Clockwise propellers on a racing quadcopter are changed at the field, often after a crash. One nut per motor holds the propeller.

- Shaft: M5 x 0.8, left-handed, standing 5.5 mm above the hub's top face and threaded down past it.
- Hub: moulded nylon, 12.9 mm across at the top, with a 5.1 mm bore.
- Clamp force needed: at least 90 N, without marking the nylon.
- Key: the club's 8 mm spanner.
- The shaft's end must be covered, since fingers and grass come near it.
- It spins at up to about 27,000 rpm, so it should be light and run true.
- Outdoors, in damp. 6,000 a year.

A part that spins this fast should be round and light. This one is turned from 8 mm hexagon bar in 6061 aluminium, at about a third of steel's weight, and anodised against damp.

The hexagon is only 2.5 mm high, enough for the spanner. Above it a 7.8 mm dome closes over the shaft's end, to a total height of 10 mm. The hexagon's face bears on about 35 mm² of hub, so 90 N presses with 2.6 MPa, which nylon takes unmarked.

The left-hand thread is 6.8 mm deep. The shaft fills 5.5 mm of it, so the nut clamps the hub before it can bottom on the shaft. The tapping drill runs on to 8 mm, which gives the tap room and leaves 1.2 mm of metal at the crown.

CAD program (build123d, mm):

```python
"""Dome nut CW."""

import math
from build123d import *

SHAFT_D = 5
NUT_AF, NUT_HEX_H, NUT_H, DOME_D, DOME_H, NUT_THREAD, NUT_DRILL = 8, 2.5, 10, 7.8, 6, 6.8, 8


def tan(degrees):
    return math.tan(math.radians(degrees))


def outline(points, radius=0):
    """A face through the points, its corners rounded."""
    with BuildSketch() as sketch:
        with BuildLine():
            Polyline(*points, close=True)
        make_face()
        if radius:
            fillet(sketch.vertices(), radius)
    face = sketch.sketch.face()
    return face if face.normal_at().Z > 0 else -face


def turned(profile):
    """A solid of revolution about z through (radius, height) points."""
    with BuildPart() as part:
        with BuildSketch(Plane.XZ):
            add(outline(profile))
        revolve(axis=Axis.Z)
    return part.part


def dome_arcs():
    """The nut's dome as two tangent arcs: their join, the flank's radius and the crown's."""
    radius, crown = DOME_D / 2, 2.8
    flank = (radius ** 2 + (DOME_H - crown) ** 2 - crown ** 2) / (2 * (radius - crown))
    angle = math.atan2(DOME_H - crown, flank - radius)
    return (crown * math.cos(angle), NUT_H - crown + crown * math.sin(angle)), flank, crown


join, flank, crown = dome_arcs()
with BuildPart() as nut:
    with BuildSketch():
        RegularPolygon(NUT_AF / 2, 6, major_radius=False)
    extrude(amount=NUT_HEX_H)
    with BuildSketch(Plane.XZ):
        with BuildLine():
            Polyline((0, NUT_H), (0, NUT_HEX_H), (DOME_D / 2, NUT_HEX_H), (DOME_D / 2, NUT_H - DOME_H))
            RadiusArc((DOME_D / 2, NUT_H - DOME_H), join, -flank)
            RadiusArc(join, (0, NUT_H), -crown)
        make_face()
    revolve(axis=Axis.Z)
    add(turned([(0, 0), (SHAFT_D / 2, 0), (SHAFT_D / 2, NUT_THREAD), (2.1, NUT_THREAD), (2.1, NUT_DRILL), (0, NUT_DRILL + 2.1 * tan(20))]), mode=Mode.SUBTRACT)

result = nut.part
```
